- The rear half of a toy robot's head. It also lets out the sound.
- Datum: the head's upright axis and the floor. The seam to the face half runs through the axis.
- Speaker: 28 mm across, 5 mm deep, with a 2 mm rim, facing backward with its centre at 260 mm. Posts of the face half press its basket from the front, 7.4 mm behind the seam.
- Face half: a screw boss at 282.6 mm on the axis, and two 2.1 mm sockets 14 mm to each side at 270.5 mm.
- Chest: it closes round the neck with a hexagonal hole, 12.2 mm across flats. The wall there runs from 234.6 to 236.1 mm. The head must neither turn nor pull out.
- Four thin wires pass up the neck.
- Fingers must not reach the speaker's cone.
- Height limit: 320 mm. The packed toy is dropped from 1 m.
- 60,000 a year.

Blue ABS with 1.5 mm walls gives the colour without paint. Everything pulls front to back, so the mould has two plates and no slide. The ears are hollowed from the seam to the same 1.5 mm; solid, each would be 4.6 mm thick there, three times the wall, and would sink.

The speaker sits in a ring of 28.6 mm bore, which keeps sound from the cone's front from leaking round to its back, once a bead of glue has closed the 0.3 mm gap round the rim. Left open, that gap comes to about 27 mm². Six short ribs carry its rim 10.5 mm behind the seam. The posts of the face half press on the basket's floor, 3.1 mm nearer the seam, so no screws are needed.

Sound leaves by four slots, 1.7 mm high and 23 to 26.6 mm long. That is about 170 mm² of opening, too narrow for a finger. Raised bands between them stiffen the slotted wall.

The neck is half a hexagon, 12 mm across flats, so the chest stops it turning. A flange 18 mm across lies under the chest's wall, and the closed chest also holds the helmet shut at the bottom. That leaves one screw at the top, sunk in a 5.7 mm well, and two pegs. The 8.6 mm bore passes the wires.

CAD program (FreeCAD, mm):

```python
"""Helmet back. Y is the height above the floor, Z the depth behind the seam, which lies on XY."""

import math
import FreeCAD as App
import Part
from FreeCAD import Vector

WALL = 1.5
DRAFT = 1.5  # outer walls, degrees
FINE_DRAFT = 0.6  # ribs, bosses and bores
END_DRAFT = 1.0  # floors and lids
CLEAR_D = 2.8
WELL_D = 5.7
WELL_WALL = 1.1
PEG_D, PEG_L, PEG_POST = 1.8, 2.6, 3.2
HELMET = [(240, 13.6, 14.4, 15.5, 2.3), (245.5, 16, 17.2, 19, 2.3), (251, 17.7, 19, 20.5, 2.3), (258, 19.9, 21, 21.6, 2.3), (266, 20.5, 21.8, 22, 2.3),
          (273.5, 19.4, 20.8, 21, 2.2), (280, 16.7, 17.9, 18, 2.1), (285.5, 11.8, 12.6, 12.6, 2), (287.9, 6.5, 7, 7, 2), (288.6, 3, 3.2, 3.2, 2)]
HELMET_COLLAR = [(236.2, 12, 12.2, 12.2, 2.1), (243.5, 12.6, 13, 13, 2.1)]
CREST_W, CREST_H = 12.8, 1.4
BAND_Z, BAND_H = (251.4, 266.6), 1.6
SLOTS, SLOT_H = [(264.2, 26.6), (260.7, 26.6), (257.2, 24.8), (253.7, 23)], 1.7  # height and length of each sound slot
EAR_Z, EAR_R, EAR_X = 259.6, 9.6, 13.6
KNOB_X, KNOB_Z, KNOB_R, KNOB_L = 13.1, 283, 3.9, 11.2
HELMET_SCREW, HELMET_PEGS = (0, 282.6), [(-14, 270.5), (14, 270.5)]
SPEAKER_Z, SPEAKER_DEPTH, BAFFLE_D = 260, 10.5, 28.6
NECK_AF, NECK_BORE = 12, 8.6  # hexagonal post under the helmet; the chest closes on it and holds the helmet shut
NECK_FLANGE = [(232.7, 9, 9, 9, 2), (234.3, 9, 9, 9, 2)]
SPEAKER_D = 28
SPEAKER_RIM = 2


def tan(degrees):
    return math.tan(math.radians(degrees))


def polar(radius, degrees):
    return radius * math.cos(math.radians(degrees)), radius * math.sin(math.radians(degrees))


def between(x0, x1, y0, y1):
    return [(x0, y0), (x1, y0), (x1, y1), (x0, y1)]


def around(x, y, wide, high):
    return between(x - wide / 2, x + wide / 2, y - high / 2, y + high / 2)


def bisect(values, x):
    """How many of the rising values are at or below x."""
    return sum(v <= x for v in values)


def running(steps):
    """The running total of the steps, from 0."""
    totals = [0]
    for step in steps:
        totals.append(totals[-1] + step)
    return totals


def outline(points, radius=0.0, inset=0.0, z=0.0):
    """A polygon with round corners (a third number is a corner's own radius), moved in by inset."""
    corners, wire = [Vector(p[0], p[1], z) for p in points], []
    sense = math.copysign(1, sum(a.cross(b).z for a, b in zip(corners, corners[1:] + corners[:1])))
    for k, corner in enumerate(corners):
        come, go = (corner - corners[k - 1]).normalize(), (corners[(k + 1) % len(corners)] - corner).normalize()
        turn = math.atan2(come.cross(go).z, come.dot(go))
        corner = corner + Vector(0, 0, sense).cross(come + go) * (inset / (1 + come.dot(go)))
        r = points[k][2] if len(points[k]) > 2 else radius
        r = r and max(r - inset * sense * math.copysign(1, turn), 0.3)
        reach = r * math.tan(abs(turn) / 2)
        crown = corner + (go - come).normalize() * (r / math.cos(turn / 2) - r) if r else None
        wire.append((corner - come * reach, crown, corner + go * reach))
    edges = []
    for (start, crown, end), following in zip(wire, wire[1:] + wire[:1]):
        if crown is not None:
            edges.append(Part.Arc(start, crown, end).toShape())
        if (following[0] - end).Length > 1e-6:
            edges.append(Part.LineSegment(end, following[0]).toShape())
    return Part.Wire(edges)


def prism(points, z0, z1, radius=0.0, taper=DRAFT):
    """The outline at z0, drawn up to z1 and narrowing on the way by taper (negative: widening)."""
    return Part.makeLoft([outline(points, radius, 0, z0), outline(points, radius, (z1 - z0) * tan(taper), z1)], True, True)


def post(at, z0, z1, d, flare=FINE_DRAFT):
    """A round pin or bore along Z: d across at z0, and widening toward z1 by flare (negative: narrowing)."""
    base, high = Vector(at[0], at[1], z0), z1 - z0
    return Part.makeCone(d / 2, d / 2 + high * tan(flare), high, base) if flare else Part.makeCylinder(d / 2, high, base)


def ball(x, y, z, radius):
    """A sphere with its poles along Y and its seam toward -Z."""
    sphere = Part.makeSphere(radius)
    sphere.Placement = App.Placement(Vector(x, y, z), App.Rotation(Vector(0, 0, -1), Vector(-1, 0, 0), Vector(0, 1, 0), "ZXY"))
    return sphere


def turned(profile, origin=(0, 0, 0), along=(0, 1, 0), seam=(0, 0, -1)):
    """A solid of revolution; the profile is (radius, distance along the axis[, corner radius])."""
    origin, along, seam = Vector(*origin), Vector(*along), Vector(*seam)
    face = Part.Face(outline(profile))
    face.Placement = App.Placement(origin, App.Rotation(seam, along, seam.cross(along), "XYZ"))
    return face.revolve(origin, along, 360)


def joined(solids):
    return solids[0].multiFuse(solids[1:])


def row_at(rows, y):
    """The row at y, on curves that pass through the given rows and never overshoot them."""
    k = min(max(bisect([r[0] for r in rows], y) - 1, 0), len(rows) - 2)

    def rate(i, c):
        return (rows[i + 1][c] - rows[i][c]) / (rows[i + 1][0] - rows[i][0])

    def slope(i, c):
        p, q = rate(max(i - 1, 0), c), rate(min(i, len(rows) - 2), c)
        return 2 * p * q / (p + q) if p * q > 0 else 0

    h = rows[k + 1][0] - rows[k][0]
    t = min(max((y - rows[k][0]) / h, 0), 1)
    return [(1 + 2 * t) * (1 - t) ** 2 * rows[k][c] + t * (1 - t) ** 2 * h * slope(k, c) + t * t * (3 - 2 * t) * rows[k + 1][c] + t * t * (t - 1) * h * slope(k + 1, c)
            for c in range(1, len(rows[0]))]


def spline(points, first_way, last_way):
    """A cubic spline through the points, one unit of parameter apart, with the given derivatives at its ends."""
    last = len(points) - 1
    ways = [first_way] + [(points[i + 1] - points[i - 1]) * 0.5 for i in range(1, last)] + [last_way]
    for _ in range(40):  # settles on equal curvature at both sides of each point
        for i in range(1, last):
            ways[i] = ((points[i + 1] - points[i - 1]) * 3 - ways[i - 1] - ways[i + 1]) * 0.25
    poles = [points[0], points[0] + ways[0] * (1 / 3)]
    poles += [points[i] * 2 - points[i + 1] + (ways[i] * 2 + ways[i + 1]) * (1 / 3) for i in range(1, last)]
    poles += [points[last] - ways[last] * (1 / 3), points[last]]
    curve = Part.BSplineCurve()
    curve.buildFromPolesMultsKnots(poles, [4] + [1] * (last - 1) + [4], [float(i) for i in range(last + 1)], False, 3)
    return curve.toShape()


def arch(y, x0, x1, high, fullness, lean, skirt):
    """A section across Y: a superellipse over x0 to x1 that leans in by the draft and reaches skirt under the parting."""
    middle, half, rise = (x0 + x1) / 2, (x1 - x0) / 2 + skirt * tan(DRAFT), high + skirt
    slant = min(rise * tan(DRAFT), 0.6 * half)
    ups = [(abs(math.sin(k * math.pi / 200)) ** (2 / fullness) if 0 < k < 200 else 0, math.cos(k * math.pi / 200)) for k in range(201)]
    fine = [(middle + (half - slant * up) * math.copysign(abs(c) ** (2 / fullness), c), rise * up - skirt) for up, c in ups]
    run = running(math.dist(a, b) for a, b in zip(fine, fine[1:]))
    picked = [fine[0]]
    for k in range(1, 12):
        s = run[-1] * k / 12
        i = bisect(run, s) - 1
        picked.append([u + (v - u) * (s - run[i]) / (run[i + 1] - run[i]) for u, v in zip(fine[i], fine[i + 1])])
    picked.append(fine[-1])
    points = [Vector(x, y + lean * z, z) for x, z in picked]
    ways = [Vector(-slant, way * rise * lean, way * rise).normalize() * (run[-1] / 12) for way in (1, -1)]
    return Part.Wire([spline(points, *ways), Part.LineSegment(points[-1], points[0]).toShape()])


def hull(rows, inset=0.0):
    """A smooth half body along Y through rows (y, x0, x1, height, fullness), with drafted ends. inset gives the room inside, a negative one a raised skin."""
    first, last, table = rows[0][0], rows[-1][0], []
    start, end = first + inset, last - inset
    pick, sign = (min if inset > 0 else max), math.copysign(1, inset)
    for k in range(121):
        y = start + (end - start) * k / 120
        near = [(row_at(rows, y + inset * j / 6), sign * abs(inset) * math.sqrt(1 - (j / 6) ** 2)) for j in (range(-6, 7) if inset else [0])]
        x0, x1, high = [way * pick([way * row[c] - less for row, less in near]) for c, way in enumerate((-1, 1, 1))]
        if min(x1 - x0, 2 * high) > 2.4:
            table.append((y, x0, x1, high, row_at(rows, y)[3]))
    run = running(math.hypot(b[0] - a[0], max(abs(v - u) for u, v in zip(a[1:4], b[1:4]))) for a, b in zip(table, table[1:]))
    count, sections = 2 if len(rows) == 2 else 2 * len(rows), []
    for k in range(count):
        s = run[-1] * k / (count - 1)
        i = min(bisect(run, s) - 1, len(run) - 2)
        row = [u + (v - u) * (s - run[i]) / (run[i + 1] - run[i]) for u, v in zip(table[i], table[i + 1])]
        sections.append(arch(*row, tan(END_DRAFT) * (1 - 2 * (row[0] - start) / (end - start)), 0.7 + inset / 5))
    return Part.makeLoft(sections, True, False, False, 8)


def half_rows(table):
    """The rows of the back half of a body that is symmetric from side to side."""
    return [(z, -w, w, rear, n) for z, w, rear, front, n in table]


def relief(rows, high, points, radius=0.0, foot=-0.2):
    """A raised panel that follows the body's surface."""
    return hull(rows, -high).common(prism(points, foot, max(r[3] for r in rows) + high + 1, radius, FINE_DRAFT))


def rib(points, edge, root=40):
    """A rib inside a shell; it thickens from its edge toward the wall."""
    return prism(points, edge, root, taper=-FINE_DRAFT)


def well_tube(at):
    return post(at, 0, 40, WELL_D + 2 * WELL_WALL, END_DRAFT)


def well(at):
    """The way of a screw's head down to its seat, and its clearance hole."""
    return [post(at, WALL, 45, WELL_D, END_DRAFT), post(at, -1, 2, CLEAR_D, 0)]


def peg_posts(places):
    return [post(at, 0, 40, PEG_POST) for at in places]


def pegs(places):
    return [turned([(0, -PEG_L), (PEG_D / 2 - 0.3, -PEG_L), (PEG_D / 2, 0.5 - PEG_L), (PEG_D / 2, 0.5), (0, 0.5)], (*at, 0), (0, 0, 1), (1, 0, 0)) for at in places]


def helmet_form(inset):
    knob_r, knob_l = KNOB_R - inset, KNOB_L - inset
    knob = [(0, -1 - inset / 5), (knob_r, -1 - inset / 5), (knob_r - 0.25, knob_l, knob_r - 0.5), (0, knob_l)]
    return [hull(half_rows(HELMET), inset), hull(half_rows(HELMET_COLLAR), inset),
            *[turned(knob, (side * KNOB_X, KNOB_Z, 0), (0, 0, 1), (0, -1, 0)) for side in (1, -1)]]


def neck_post(y0, y1):
    corners = [polar(NECK_AF / 2 / math.cos(math.pi / 6), 60 * k) for k in range(6)]
    points = [Vector(x, y0, z) for x, z in corners]
    return Part.Face(Part.makePolygon(points + points[:1])).extrude(Vector(0, y1 - y0, 0))


def neck_bore():
    return turned(between(0, NECK_BORE / 2, 231, 239))


def sound_slots():
    return [prism(around(0, z, length, SLOT_H), SPEAKER_DEPTH + 1, 30, 0.4, -FINE_DRAFT) for z, length in SLOTS]


def helmet_skin():
    skin = joined(helmet_form(0))
    skin = skin.fuse(relief(half_rows(HELMET), CREST_H, between(-CREST_W / 2, CREST_W / 2, BAND_Z[1] - 1, 295)))  # crest
    skin = skin.multiFuse([ball(side * EAR_X, EAR_Z, 0, EAR_R).common(Part.makeBox(14, 30, 12.3, Vector(16 if side > 0 else -30, 245, -0.3)))
                           for side in (1, -1)])  # ear pieces
    skin = skin.multiFuse([neck_post(NECK_FLANGE[1][0] - 0.8, HELMET_COLLAR[0][0] + 0.8), hull(half_rows(NECK_FLANGE))])
    return skin.removeSplitter()


rows, pitch = half_rows(HELMET), SLOTS[0][0] - SLOTS[1][0]
baffle = post((0, SPEAKER_Z), SPEAKER_DEPTH - 2, 25, BAFFLE_D + 2, END_DRAFT).cut(post((0, SPEAKER_Z), SPEAKER_DEPTH - 3, 26, BAFFLE_D + 0.06, -END_DRAFT))
seat = rib(between(SPEAKER_D / 2 - SPEAKER_RIM, BAFFLE_D / 2 + 0.4, -0.5, 0.5), SPEAKER_DEPTH, 25)
seats = [seat.rotated(Vector(0, 0, 0), Vector(0, 0, 1), angle).translated(Vector(0, SPEAKER_Z, 0)) for angle in (45, 90, 135, 225, 270, 315)]

shell = helmet_skin()
shell = shell.fuse(relief(rows, BAND_H / 2, between(-25, 25, *BAND_Z)))  # band, with ribs along it between the slots
shell = shell.multiFuse([relief(rows, BAND_H, around(0, SLOTS[0][0] + pitch * (0.5 - k), 40, 2.6), foot=-0.3) for k in range(len(SLOTS) + 1)])
shell = shell.multiFuse([relief(rows, 0.6, points, 0.6) for points in (between(-9.4, 9.4, 245.2, 252.5), between(10.4, 24, 245.4, 252.5), between(-24, -10.4, 245.4, 252.5))])  # nape plates
shell = shell.fuse(relief(rows, 0.3, between(-24, 24, 242.4, 246)))  # step under them
shell = shell.removeSplitter()
shell = shell.common(Part.makeBox(80, 80, 60, Vector(-40, 220, 0)))
room = joined(helmet_form(WALL)).cut([well_tube(HELMET_SCREW), rib(between(-2.6, 2.6, 285, 290), 0), baffle, *seats, *peg_posts(HELMET_PEGS)])
shell = shell.cut(room)
shell = shell.cut([*well(HELMET_SCREW), neck_bore(), *sound_slots()])
shell = shell.cut([ball(side * EAR_X, EAR_Z, 0, EAR_R - WALL) for side in (1, -1)])  # room in the ear pieces, against sink marks
shell = shell.multiFuse(pegs(HELMET_PEGS))

result = shell.removeSplitter()
Part.show(result)
```
